On a robot's right wrist, one upright plate carries the drive that pitches the hand. Sizes run from the pitch axis. The drive needs a seat for a bearing of 55 mm outside and 10 wide, a 45 mm seal 5 deep in front of it, and a 70 mm housing with twelve M3 screws on a 62 mm circle; its hub's face stands 1 mm beyond the plate's outboard face, and the hub's 15 mm pilot reaches 2 mm further. The plate hangs from a bridge, 13 mm thick, whose underside lies 43 mm above the axis and which ends directly over it. The forearm's end, a cylinder of 40 mm radius, stands on an upright yaw axis 76 mm to the rear; the plate swings round it by 60° each way, its outboard face 39 mm aside of that axis. Pitch and yaw each bring up to 54 N m in work, and 80 N m when a drive's brake slips. The yearly need is 60.

Seal, bearing and a 2 mm housing spigot add up to 17 mm, and that is the plate. It is milled from 6061, since the bearing's bore and the top face must be true to each other. Round the axis the outline has a radius of 40 mm, 5 more than the housing.

The rear edge runs straight up to a square corner, which gives the bridge a seat 40 mm long. That edge's nearest corner passes the forearm's cylinder with about 2 mm to spare.

Two M5 threads in the top edge pull the plate against the bridge. The yaw torque goes through two 4 mm dowels at the seat's ends, 31 mm apart: the 80 N m at which a brake slips make 2,580 N on each, or 108 MPa on 6 mm of depth, even without friction; 6061 yields at 240. Closer together they would be loaded more.

The model, in CadQuery:

```python
"""Wrist cheek right. The origin lies on the yaw axis, level with the pitch axis, which crosses x = 76; x is forward, z up, and the outboard face lies at y = -39."""

import math
import cadquery as cq

WRIST = 76
DOWEL_FIT, REAMING = 0.02, 0.2
LEAD_IN = 0.5

SEAL_LIP = 5  # of the seat plate, in front of the crossed roller bearing
SPIGOT = 2
NIP = 0.03
BEARING_FIT = 0.01  # k5 on shafts, N7 in housings

STAND = 1  # output face above the seat plate
ROLLER_D, ROLLER_W = 55, 10
SEAL_D = ROLLER_D - 10
PLATE = SEAL_LIP + ROLLER_W + SPIGOT
RING_PCD, RING_CLEARANCE, RING_COUNTERBORE, RING_SINK = 62, 3.4, 6.5, 3.2

WRIST_R = 40
YAW_Z = 43
PITCH_Y = 40
CHEEK_FACE = -(PITCH_Y - STAND)
CHEEK_BACK = CHEEK_FACE + PLATE
CHEEK_MIDDLE = (CHEEK_FACE + CHEEK_BACK) / 2
CHEEK_SCREWS = [(x, 0) for x in (50, 62)]
SCREW_D, SCREW_PILOT, THREAD_DEPTH, PILOT_DEPTH = 5, 4.2, 10, 12
CHEEK_DOWELS = [(x, 0) for x in (40.5, 71.5)]  # at the seat's ends, where they take the yaw drive's torque
DOWEL_D, DOWEL_DEPTH = 4, 6


def make_wrist_cheek_right():
    r = WRIST_R
    corner = r * math.sqrt(0.5)
    cheek = (
        cq.Workplane("XZ", origin=(WRIST, CHEEK_BACK, 0))
        .moveTo(-r, YAW_Z)
        .lineTo(-r, 0)
        .threePointArc((0, -r), (r, 0))
        .lineTo(r, YAW_Z - r)
        .threePointArc((corner, YAW_Z - r + corner), (0, YAW_Z))
        .close()
        .extrude(PLATE)
    )

    # The bearing's seat and the seal's bore, with chamfered mouths
    seal_r, roller_r = SEAL_D / 2, (ROLLER_D - BEARING_FIT) / 2
    shoulder = CHEEK_FACE + SEAL_LIP + NIP
    seat = (
        cq.Workplane("XY", origin=(WRIST, 0, 0))
        .polyline([
            (0, CHEEK_FACE),
            (seal_r + LEAD_IN, CHEEK_FACE),
            (seal_r, CHEEK_FACE + LEAD_IN),
            (seal_r, shoulder),
            (roller_r, shoulder),
            (roller_r, CHEEK_BACK - LEAD_IN),
            (roller_r + LEAD_IN, CHEEK_BACK),
            (0, CHEEK_BACK),
        ])
        .close()
        .revolve(360, (0, 0), (0, 1))
    )
    cheek = cheek.cut(seat)

    # The ring of screws
    cheek = (
        cheek.copyWorkplane(cq.Workplane("XZ", origin=(WRIST, CHEEK_FACE, 0)))
        .polarArray(RING_PCD / 2, 0, 360, 12)
        .cboreHole(RING_CLEARANCE, RING_COUNTERBORE, RING_SINK)
    )

    # Threads and dowel holes in the top
    return (
        cheek.copyWorkplane(cq.Workplane("XY", origin=(0, CHEEK_MIDDLE, YAW_Z)))
        .pushPoints(CHEEK_SCREWS)
        .hole(SCREW_D, THREAD_DEPTH)
        .pushPoints(CHEEK_SCREWS)
        .hole(SCREW_PILOT, PILOT_DEPTH)
        .pushPoints(CHEEK_DOWELS)
        .hole(DOWEL_D - DOWEL_FIT, DOWEL_DEPTH)
        .pushPoints(CHEEK_DOWELS)
        .hole(DOWEL_D - REAMING, DOWEL_DEPTH + 2)
    )


result = make_wrist_cheek_right()
```
